A robot's forearm leaves its elbow joint at a right angle, and this part turns the corner. Take the point where the two axes cross as datum. The joint's flange arrives on the first axis and meets an end face 104 mm out; the forearm link meets one 112 mm out on the second. Both neighbours have a Ø143.9 mm spigot, 20 mm long, with twelve radial M6 threads 9 mm inside the face, the first 15° from the plane of the axes. A Ø6 dowel enters each spigot square to that plane, both from the far side when the first axis points up and the second to the right. An elastic band, 18 wide and 1.5 thick, will cover each ring of screws flush with a Ø165 outside. The joint applies up to 800 N m about the first axis. Three cables pass through. Used indoors; 200 a year.

The shape is a hollow bend with two precise ends. Welding it from tube would put a mitred seam where the bending is greatest. At 200 a year, a sand casting in A356 on one core gives the bend in one piece, and only the two sockets are machined.

Outside, two Ø165 legs meet in a mitre rounded by a ball. The core follows the same form and leaves a 6 mm wall. At 800 N m that wall sees about 7 MPa in bending (800,000 × 82.5 / 9.48 million), so casting practice sets it, not strength. A plain mitre would leave a sharp crease on the inner side of the bend, where the mould's edge crumbles and the metal can tear as it cools. A 3 mm radius rounds it, and ends 0.5 mm short of the first band's seat. The model draws it as three narrow flats, within 0.1 mm of the radius. On the bend's flanks it stops where the legs meet within 25° of flat.

Toward each end the core narrows, so that the metal thickens round the Ø144 socket and leaves a shoulder behind it. The socket wall is 9 mm under the band's seat, enough for the countersunk heads. At the first socket each of the twelve screws carries 800 / (0.072 × 12) = 930 N, taken by friction. At the second, where the spigot tilts about the socket's edge, the worst takes about 2 × 800 / (1.5 × 12 × 0.072) = 1.2 kN.

The part in CadQuery (millimetres):

```python
"""Forearm elbow."""

import math
import cadquery as cq

CLEAR = {2.5: 2.9, 3: 3.4, 4: 4.5, 5: 5.5, 6: 6.6, 8: 9.0, 10: 11.0, 12: 13.5}
SUNK = 2.24  # ISO 10642 head, in thread diameters
LEAD_IN = 0.6  # chamfer on spigots, seats and bores
ELBOW_LEG = 104  # forearm's axis to the elbow's seam
D = 166
NECK = 112
WALL = 6
SPIGOT = 144
SOCKET = 20
LOCK = (6, 20, 12)
BAND_T = 1.5
BAND_W = 18
NECK_PIN_D = 6  # DIN 7979
NECK_PIN_ANGLE = 90
CORE_R = 3  # inside corners of the castings
STOCK = 2.5  # left in a casting's bores for machining
NECK_D = D - 1
ONTO_X = cq.Location((0, 0, 0), (0, 1, 0), 90)


def spokes(radius, count, z, start=0.0):
    """Places round an axis whose own z points outward."""
    return [
        cq.Location((0, 0, 0), (0, 0, 1), start + 360 * k / count) * cq.Location((radius, 0, z)) * ONTO_X
        for k in range(count)
    ]


def turned(points):
    """A round piece, from the (diameter, z) corners of its half section."""
    return (
        cq.Workplane("XZ")
        .polyline([(d / 2, z) for d, z in points])
        .close()
        .revolve(360, (0, 0, 0), (0, 1, 0))
    )


def countersunk(thread, depth):
    """Clearance hole for an ISO 10642 head, whose top lies at z = 0."""
    clear = CLEAR[thread]
    head = SUNK * thread + 2
    return turned([(0, -depth), (clear, -depth), (clear, 1 - (head - clear) / 2), (head, 1), (0, 1)])


def machine_socket(body, face):
    """The bore, band seat, screw and dowel holes by which a neck takes a spigot."""
    thread, length, count = LOCK
    radius = NECK_D / 2 - BAND_T - 0.4
    depth = (D - SPIGOT) / 2 + 1

    bore = turned([(0, -SOCKET), (SPIGOT, -SOCKET), (SPIGOT, -LEAD_IN), (SPIGOT + 2 * LEAD_IN, 0), (0, 0)])
    seat = cq.Workplane("XY").circle(D / 2 + 1).circle(NECK_D / 2 - BAND_T).extrude(-BAND_W)
    body = body.cut(bore.val().moved(face)).cut(seat.val().moved(face))

    screw = countersunk(thread, depth).val()
    for place in spokes(radius, count, -BAND_W / 2, 180 / count):
        body = body.cut(screw.moved(face * place))

    pin = cq.Workplane("XY", origin=(0, 0, 1)).circle(NECK_PIN_D / 2).extrude(-depth).val()
    place = spokes(radius, 1, -BAND_W / 2, NECK_PIN_ANGLE)[0]
    return body.cut(pin.moved(face * place))


def neck_room(end, past=1.0):
    """A neck's core, which narrows to carry the socket."""
    ledge = SPIGOT - 12
    points = [
        (0, 0),
        (NECK_D - 2 * WALL, 0),
        (NECK_D - 2 * WALL, end - SOCKET - 14),
        (ledge, end - SOCKET - 6),
        (ledge, end - SOCKET + STOCK),
        (SPIGOT - 2 * STOCK, end - SOCKET + 2 * STOCK),
        (SPIGOT - 2 * STOCK, end + past),
        (0, end + past),
        (0, 0),
    ]
    section = (
        cq.Sketch()
        .polygon([(d / 2, z) for d, z in points])
        .vertices(cq.selectors.NearestToPointSelector((NECK_D / 2 - WALL, end - SOCKET - 14, 0)))
        .fillet(CORE_R)
        .reset()
    )
    return cq.Workplane("XZ").placeSketch(section).revolve(360, (0, 0, 0), (0, 1, 0))


def neck_skin(end):
    return cq.Workplane("XY").circle(NECK_D / 2).extrude(end)


def elbow_solid(leg, ball):
    """Two legs that meet in a mitre, rounded outside by a ball."""
    above = (
        cq.Workplane("XZ")
        .polyline([(-200, -200), (200, 200), (-200, 200)])
        .close()
        .extrude(200, both=True)
    )
    # both start outside the bend, clear of the crease
    upright = leg(ELBOW_LEG).rotate((0, 0, 0), (0, 0, 1), 180).intersect(above)
    level = leg(NECK).rotate((0, 0, 0), (0, 1, 0), 90).cut(above)
    corner = (
        cq.Workplane("XY")
        .moveTo(0, -ball / 2)
        .threePointArc((-ball / 2, 0), (0, ball / 2))
        .close()
        .revolve(90, (0, 0, 0), (0, -1, 0))
    )
    return upright.union(level).union(corner)


def crease_fill():
    """Rounds the crease inside the bend for the mould, by three flats that touch the radius; the outer two run on into the legs."""
    half = NECK_D / 2
    angle = math.degrees(math.acos(0.3))
    sections = []
    for a, b in ((0, 1.082), (0.566, 0.848), (0.848, 0.566), (1.082, 0)):  # the flats' ends, from the radius's centre, in radii
        out = cq.Vector(half + CORE_R * (1 - a), 0, half + CORE_R * (1 - b))
        arc = cq.Edge.makeEllipse(
            out.Length,
            half,
            pnt=cq.Vector(0, 0, 0),
            dir=cq.Vector(-out.z, 0, out.x),
            xdir=out,
            angle1=-angle,
            angle2=angle,
        )
        chord = cq.Edge.makeLine(arc.endPoint(), arc.startPoint())
        sections.append(cq.Wire.assembleEdges([arc, chord]))
    return cq.Workplane(obj=cq.Solid.makeLoft(sections, True))


elbow = elbow_solid(neck_skin, NECK_D).union(crease_fill())
elbow = elbow.cut(elbow_solid(neck_room, NECK_D - 2 * WALL))
elbow = machine_socket(elbow, cq.Location((0, 0, ELBOW_LEG)))
elbow = machine_socket(elbow, cq.Location((NECK, 0, 0)) * ONTO_X)

result = elbow
```
